Fan wheel for a budget robot vacuum. It sits directly on an upright 130 motor with a 2 mm knurled shaft. From the motor's front face, the housing's floor is at 1.4 mm, the motor's bearing boss ends at 1.6, the shaft at 9, and the cover's underside is at 9.8. Over the hub the cover arches up to 11.

Filtered air comes down through a round opening of about 22 mm. It leaves through a spiral housing whose wall comes within 27.5 mm of the axis. Seen from above the fan turns anticlockwise.

We want about 1.5 l/s in use and at least 0.3 kPa with the air shut off, at 10,000 rpm. The motor has only 0.7 mN m for this. It has plain bushes, so the wheel must run smoothly. 100,000 a year.

Pressure comes from tip speed. At 25 mm radius and 10,000 rpm that is 26 m/s, and 1.2 x 26² / 2 is about 0.4 kPa, still to be tested. It also leaves 2.5 mm to the housing's wall.

The motor is weak, so the seven blades curve backward. They ask for less torque at full flow than forward ones. They start at 12 mm radius, just outside the air's opening, and stand on a 1.2 mm disc, open above. An upper disc would add mass and a second moulding. The blades end 1 mm below the cover.

The disc starts at 2.3 mm, clear of the motor's boss. The hub is closed on top: its 1.98 mm bore is 6.7 deep and stops on the shaft's end, so the height comes right when it is pressed on. The knurl holds it.

Acetal is stiff enough for thin blades. Three pin gates sit evenly round the bore, on the disc's flat side, so the disc fills evenly outward and stays in balance. A single gate there would fill its own side first.

The model, in CadQuery:

```python
"""Impeller. Open, with backward-curved blades of one arc each.

z = 0 is the disc's underside, 2.3 above the motor's front. FAN_Z (that front), IMPELLER_Z (the underside) and IMPELLER_TOP are heights above the room's floor.
"""

import math
import cadquery as cq

DRAFT = 1
MOTOR_SHAFT_L = 9
MOTOR_GRIP_D = 1.98
FAN_Z = 38
INLET_D = 24
IMPELLER_R, IMPELLER_Z, IMPELLER_H, BLADES, BLADE_ANGLES = 25, 40.3, 6.5, 7, (20, 23)
IMPELLER_TOP = FAN_Z + MOTOR_SHAFT_L + 1  # its hub is closed, and stops on the shaft's end


def tan(degrees):
    return math.tan(math.radians(degrees))


def turned(corners):
    """A profile (r, z) revolved about z."""
    return cq.Workplane("XZ").polyline(corners).close().revolve(360, (0, 0), (0, 1))


def bore(d, z0, z1, lead=0.3):
    """A seat or small hole from z0 up to z1, with a lead-in at z0."""
    return turned([(0, z0), (d / 2 + lead, z0), (d / 2, z0 + lead), (d / 2, z1), (0, z1)])


r1, r2 = INLET_D / 2, IMPELLER_R - 0.8
cos1, cos2 = (math.cos(math.radians(angle)) for angle in BLADE_ANGLES)
radius = (r2**2 - r1**2) / 2 / (r2 * cos2 - r1 * cos1)
off = math.sqrt(radius**2 + r1**2 - 2 * radius * r1 * cos1)
start, end = (math.acos((r**2 - radius**2 - off**2) / 2 / radius / off) for r in (r1, r2))
middle = (start + end) / 2


def on_arc(r, angle):
    """A point at r and angle about the centre of the blade's arc."""
    return off + r * math.cos(angle), r * math.sin(angle)


def blade_outline(width, z):
    """The blade's round-ended outline at height z."""
    inner, outer = radius - width / 2, radius + width / 2
    return (
        cq.Workplane("XY", origin=(0, 0, z))
        .moveTo(*on_arc(outer, end))
        .threePointArc(on_arc(outer, middle), on_arc(outer, start))
        .tangentArcPoint(on_arc(inner, start), relative=False)
        .threePointArc(on_arc(inner, middle), on_arc(inner, end))
        .tangentArcPoint(on_arc(outer, end), relative=False)
        .close()
        .val()
    )


tip_width = 1.2 - 2 * (IMPELLER_H - 1.2) * tan(DRAFT)
blade = cq.Workplane(
    obj=cq.Solid.makeLoft([blade_outline(1.2, 1.2), blade_outline(tip_width, IMPELLER_H)], True)
)

top = IMPELLER_TOP - IMPELLER_Z
impeller = (
    turned([(0, 0), (IMPELLER_R, 0), (IMPELLER_R, 1.2), (2.9, 1.2), (2.6, top), (0, top)])
    .edges(cq.selectors.RadiusNthSelector(1))  # the hub's foot
    .fillet(1.2)
    .edges(">Z")
    .fillet(1)
)
for i in range(BLADES):
    impeller = impeller.union(blade.rotate((0, 0, 0), (0, 0, 1), i * 360 / BLADES))
impeller = impeller.cut(bore(MOTOR_GRIP_D, 0, FAN_Z + MOTOR_SHAFT_L - IMPELLER_Z))

result = impeller
```
